- Job: cover the shaft end and the propeller's lock; the buyer sees it first, so it should look like bright metal.
- Datum: the flat top of the propeller's hub, 17.8 mm across, on the rotor axis.
- The lock stands on that face: a disc 12.8 mm across and 4.5 mm high, with two opposite lugs 5 mm wide. The lugs measure 13.56 mm over their tips, from 1.6 to 3 mm above the datum, and are bevelled on top.
- The shaft ends 5.5 mm above the datum.
- It turns at up to 5,200 rpm and must stay on.
- The owner takes it off with a fingernail and refits it by hand, many times; aim for a pull of 20 to 40 N.
- Outdoors, 0 to 40 °C.
- Yearly need: 800,000.

A bright metal look on a light, springy cap points to ABS, vacuum-metallised on the outside under a clear lacquer. Electroplated chrome won't do: its metal skin, some 0.03 mm thick, would more than double the wall's stiffness and could crack as the rim flexes. It is injection moulded, parted and gated at the rim.

The cap grips only the two lugs. Its 13.5 mm bore is 0.06 mm tighter than they are, so it does not rattle. Below them a 13.3 mm bead hooks under each lug by 0.13 mm. The cap springs oval as the bead passes: between the lugs the wall moves in by about 0.17 mm, and the bead stands 0.25 mm off the lock's disc. A 13.1 mm bead would hook by 0.23 mm, but it would jam: the wall would have to move in by about 0.3 mm, with only 0.15 mm of room. A full ring in place of the lugs would have to stretch the whole rim.

The smaller hook needs a stiffer wall. In a cap 16.5 mm across, whose wall is 1.42 mm thick at the lugs, a 13.1 mm bead with room to pass would hold with about 30 N, but the 13.3 mm bead with only some 17 N (30 x 0.13 / 0.23), under the 20 N needed. At 17 mm across the wall is 1.65 mm there. Its stiffness grows with the cube of its thickness, so the pull-off force should be about 27 N (17 x (1.65 / 1.42)³), to be tested.

The mouth flares to 14.1 mm to find the lugs. Two notches in the rim, 4 mm wide and 0.8 mm deep, take a fingernail. The outside is a round body of revolution, 17 mm across and 15.5 mm high, so it stays in balance and within the hub's edge.

The model, in build123d:

```python
"""Propeller cap."""

import math
from build123d import *

def tan(angle):
    return math.tan(math.radians(angle))


LOCK_LUG_ZS = (1.6, 3)
CAP_D, CAP_H = 17, 15.5
CAP_BORE = 13.5
CAP_BEAD = 0.2  # the bead is so much narrower than the bore; at 0.4 it would jam on the lock's disc
CAP_NOTCH = (4, 0.8)  # for a fingernail


def pad(x, y, length, width, tip, root, radius=0.0, draft=1.0, angle=0.0, edge=0.0):
    """A block, length x width at the height tip, that thickens toward root; radius rounds its corners, edge the rim of its tip."""
    high = abs(root - tip)
    grow = high * tan(draft)
    with BuildPart() as block:
        with BuildSketch():
            if radius == width / 2:
                SlotOverall(length + 2 * grow, width + 2 * grow)
            elif radius:
                RectangleRounded(length + 2 * grow, width + 2 * grow, radius + grow)
            else:
                Rectangle(length + 2 * grow, width + 2 * grow)
        extrude(amount=high, taper=draft)
        if edge:
            fillet(block.edges().group_by(Axis.Z)[-1], edge)
    return block.part.solid().rotate(Axis.X, 0 if tip > root else 180).rotate(Axis.Z, angle).translate((x, y, root))


def cap_hollow():
    """The cap's inside, with the bead that hooks under the lock's two lugs, and the two notches in the rim."""
    r, bead, (low, high), (wide, deep) = CAP_BORE / 2, (CAP_BORE - CAP_BEAD) / 2, LOCK_LUG_ZS, CAP_NOTCH
    with BuildPart() as hollow:
        with BuildSketch(Plane.XZ):
            with BuildLine():
                Polyline((0.8, CAP_H - 1.8), (0, CAP_H - 1.8), (0, 0), (r + 0.3, 0), (bead, low - 0.53), (bead, low - 0.33), (r, low), (r, high))
                RadiusArc((r, high), (0.8, CAP_H - 1.8), -17)
            make_face()
        revolve(axis=Axis.Z)
        add(pad(0, 0, wide, CAP_D + 1, deep, 0, draft=10))
    return hollow.part


with BuildPart() as cap:
    with BuildSketch(Plane.XZ) as profile:
        with BuildLine():
            Polyline((1.3, CAP_H), (0, CAP_H), (0, 0), (CAP_D / 2, 0))
            RadiusArc((CAP_D / 2, 0), (1.3, CAP_H), -21.5)
        make_face()
        fillet(profile.vertices().group_by(Axis.Y)[-1].sort_by(Axis.X)[-1], 1.5)
    revolve(axis=Axis.Z)
    add(cap_hollow(), mode=Mode.SUBTRACT)

result = cap.part
```
